We need a guide for the sliding stem of an air actuator. It also forms the wall between 7 bar air above and a space at no pressure below. Heights are from the lower end of its seat in the housing: a 30 mm bore up to 36 mm, then a 36 mm bore. A circlip in that wider bore has its lower face at 40 mm.

The stem is 19.8 mm across. It carries two O-rings, 16 x 2.5, in grooves 16 mm in diameter, at 9 and 26 mm when the valve is shut. It rises 8 mm, and may start 1 mm lower after some years. A 27 x 2 O-ring is to seal your part to the housing. Make it run 100,000 strokes with little grease. Yearly need: 600.

PTFE slides on steel with hardly any grease, so it serves as guide and as running face for the stem's O-rings. The piece is turned, with seat, groove and bore in one chucking to keep them concentric.

The bore is turned to 20 mm. The press fit in the housing closes it by about 0.09 mm, which leaves 0.11 mm play for the stem, and 22 % squeeze on its rings. The bush is 40 mm long. Over the whole travel the rings run between 8 and 34 mm, so they never leave the bore.

Outside it is 30.08 mm, a light press in the housing. A collar, 35.6 mm across and 4 mm high, sits on the step at 36 mm. Air pushes the bush down on that step with 0.7 × π/4 × (30² − 20²) = 275 N; the circlip stops it from following the stem up.

The outer O-ring's groove is 27 mm in diameter and 2.7 mm wide, centred at 29 mm, and squeezes the cord by 25 %. Both entries have 1 mm chamfers.

The model, in CadQuery:

```python
"""Guide bush."""

import cadquery as cq

BUSH_GROOVE = (27, 2.7)
BUSH_D, BUSH_L, BUSH_COLLAR_D, BUSH_COLLAR_H, BUSH_GRIP, BUSH_GROOVE_AT = 30, 40, 35.6, 4, 0.08, 29
STEM_D = 20


def groove(size, height):
    """The ring that cuts an O-ring's groove, centred on the height."""
    return (
        cq.Workplane("XY", origin=(0, 0, height - size[1] / 2))
        .circle(BUSH_COLLAR_D / 2)
        .circle(size[0] / 2)
        .extrude(size[1])
    )


bush = (
    cq.Workplane("XY")
    .circle((BUSH_D + BUSH_GRIP) / 2)
    .extrude(BUSH_L - BUSH_COLLAR_H)
    .faces(">Z")
    .workplane()
    .circle(BUSH_COLLAR_D / 2)
    .extrude(BUSH_COLLAR_H)
    .cut(groove(BUSH_GROOVE, BUSH_GROOVE_AT))
    .faces(">Z")
    .workplane()
    .hole(STEM_D)
)
bush = bush.faces("<Z").edges(cq.selectors.RadiusNthSelector(-1)).chamfer(1)
bush = bush.faces(">Z").edges(cq.selectors.RadiusNthSelector(0)).chamfer(1)

result = bush
```
